What we want from this small part is a damping rate of 20 to 30 N s/m in the oil dampers of a 1.6 kg robot car.

It runs in an acetal cylinder of 10 mm bore, filled with silicone oil of 100 cSt, over a 16 mm stroke. It sits on a 3 mm steel rod between two retaining clips. The clips are 2.4 mm apart and 6 mm in diameter, and they must not cover any oil passage. The rod isn't perfectly in line with the cylinder, so the part must be able to shift a little.

The rate should depend as little as possible on wear of the cylinder. 400 a year.

If the oil passed round the edge, wear would change the damping. So I make the edge gap small and let drilled holes do the work. The disc is 9.9 mm in diameter, which leaves 0.05 mm all round. Centred, that gap passes less than 1 % of what the holes pass.

Two holes of 1 mm go through the 2.3 mm thickness. For laminar flow, the rate is 128 × 0.097 × 0.0023 × (71.5 × 10⁻⁶)² / (2π × 0.001⁴) = 23 N s/m. The holes are short, so friction in the oil at their ends adds 3π × 0.5 / (8 × 2.3) = 26 % at any speed, which makes 29 N s/m in slow strokes. In fast strokes the energy lost in the jets adds to that: at 0.1 m/s the oil leaves the holes at 4.5 m/s, which costs at least 10 kPa, or 7 N s/m. The rate is then at least 36 N s/m, above the 30 allowed, so the disc as drawn misses the need in fast strokes. It must get four holes of 0.9 mm, evenly spaced at the same radius, in place of the two. The same formula then gives 128 × 0.097 × 0.0023 × (71.5 × 10⁻⁶)² / (4π × 0.0009⁴) = 18 N s/m, and the ends add 23 %, which makes 22 N s/m in slow strokes. At 0.1 m/s the oil leaves these holes at 2.8 m/s, which costs 4 to 8 kPa, or at most 6 N s/m, so the rate stays within 28 N s/m. The final oil grade is set by test.

The holes lie at 3.7 mm radius. Their inner edges are then 0.2 mm outside the clips.

Acetal slides well in the oiled cylinder and turns to size easily. The 3.1 mm bore and 0.1 mm of play between the clips let the disc centre itself.

The model, in CadQuery:

```python
"""Piston."""

import cadquery as cq

SIDES = (1, -1)  # the two holes lie on opposite sides of the rod
DAMPER_BORE = 10
ROD_D = 3
PISTON_T = 2.3

PISTON_HOLES, PISTON_HOLE_D = [(s * 3.7, 0) for s in SIDES], 1

piston = (
    cq.Workplane("XY")
    .circle((DAMPER_BORE - 0.1) / 2)
    .circle((ROD_D + 0.1) / 2)
    .extrude(PISTON_T)
    .cut(cq.Workplane("XY").pushPoints(PISTON_HOLES).circle(PISTON_HOLE_D / 2).extrude(PISTON_T))
)

result = piston
```
